- The hinge bearing support of a small camera mast, which folds down on a rover's lid.
- Datum: the hinge axis, level, 26 mm above the lid. The lid is 2 mm sheet with 4.5 mm holes at ±10 mm from the axis, in one line across it, 8 mm from the motor housing's end face.
- Axle: 15 mm, in two flanged ball bearings 15 x 24 x 5. Flanges: 26.2 across, 1.1 thick.
- On one side stands a plastic motor housing. Its end face has a recess 33.4 mm across and 5.1 deep round the axis, and M3 inserts at ±19 across, 20 below the axis.
- On the other side the mast turns with the axle.
- Load: jolts on the 0.3 kg mast tilt the axle with about 4 N m.
- Dusty, outdoors. Make one a year.

A plastic housing would let the axle tilt, so the bearings get a metal block of their own that stands on the lid. Both sit in one through bore of 23.98 mm, pressed in from either end until the flanges meet the faces.

The block is 16 mm thick, plus a 2 mm spigot. This puts the bearing centres 15.2 mm apart, and 4 N m becomes 4 / 0.0152 = 263 N on each, which these small bearings carry.

The spigot is 33 mm across and enters the 33.4 mm recess. It leads the housing on but doesn't force it into line, so the axle can centre the motor. The inner flange lies in the same recess.

Seen along the axis, the outline is a 19 mm radius round the bore that widens to a 50 mm foot. Two M4 threads, 8 deep, take the lid's screws. Two 3.4 mm holes let M3 screws through to the inserts.

I mill it from 6061, with spigot and bore in one set-up, and anodise it.

The part in CadQuery (millimetres):

```python
"""Mast block. z is the hinge's axis and y is up. It stands on the lid; its spigot leads the housing on, and the axle centres the motor."""

from math import acos, atan2, cos, hypot, sin
import cadquery as cq

LID = 114
PITCH = {3: 0.5, 4: 0.7, 5: 0.8, 6: 1}
CLEAR = {3: 3.4, 4: 4.5, 5: 5.5, 6: 6.6}
TIGHT = 0.02
B6802 = (15, 24, 5)
MAST_SEAT = B6802[1] - TIGHT  # N7, pressed
SPIGOT = 2
MAST_Z = 140
MAST_PROFILE = [(-25, -26), (25, -26), (25, 2), (11, 34), (0, 34), (-25, 6)]  # about the hinge
MAST_BLOCK_T = 16
MAST_BLOCK_R = 19
MAST_SPIGOT = 33
MAST_BLOCK_SCREWS, MAST_BLOCK_FEET = [(-19, -20), (19, -20)], (-10, 10)


def drilled_depth(m, depth):
    """How deep the tap drill goes at full diameter under a blind thread."""
    return depth + 3 * PITCH[m]


def blind_thread(m, depth, origin):
    """A blind thread's room, going up along y from its mouth at origin."""
    core, floor = m - PITCH[m], drilled_depth(m, depth)
    return (
        cq.Workplane("XY", origin=origin)
        .polyline([(0, 0), (m / 2, 0), (m / 2, depth), (core / 2, depth), (core / 2, floor), (0, floor + 0.3 * core)])
        .close()
        .revolve(360, (0, 0, 0), (0, 1, 0))
    )


MAST_BLOCK_THREAD = 8
CORNER_R = 3

foot, corner = LID - MAST_Z + CORNER_R, MAST_PROFILE[1][0] - CORNER_R

# the right flank touches the corner's and the hinge's rounds at this angle
normal = atan2(-foot, -corner) - acos((CORNER_R - MAST_BLOCK_R) / hypot(corner, foot))
low = (corner + CORNER_R * cos(normal), foot + CORNER_R * sin(normal))
high = (MAST_BLOCK_R * cos(normal), MAST_BLOCK_R * sin(normal))

block = (
    cq.Workplane("XY")
    .moveTo(-corner, foot - CORNER_R)
    .lineTo(corner, foot - CORNER_R)
    .tangentArcPoint(low, relative=False)
    .lineTo(*high)
    .threePointArc((0, MAST_BLOCK_R), (-high[0], high[1]))
    .lineTo(-low[0], low[1])
    .tangentArcPoint((-corner, foot - CORNER_R), relative=False)
    .close()
    .extrude(MAST_BLOCK_T)
    .union(cq.Workplane("XY").circle(MAST_SPIGOT / 2).extrude(-SPIGOT))
)
block = block.faces(">Z").workplane(origin=(0, 0, 0)).hole(MAST_SEAT)
block = block.faces(">Z").workplane(origin=(0, 0, 0)).pushPoints(MAST_BLOCK_SCREWS).hole(CLEAR[3])

block = block.faces("<Z").edges().chamfer(0.3)
block = (
    block.faces(">Z")
    .edges()
    .filter(lambda e: e.geomType() == "CIRCLE" and abs(e.radius() - MAST_SEAT / 2) < 0.01)
    .chamfer(0.3)
)

for x in MAST_BLOCK_FEET:
    block = block.cut(blind_thread(4, MAST_BLOCK_THREAD, (x, LID - MAST_Z, MAST_BLOCK_T / 2)))

result = block
```
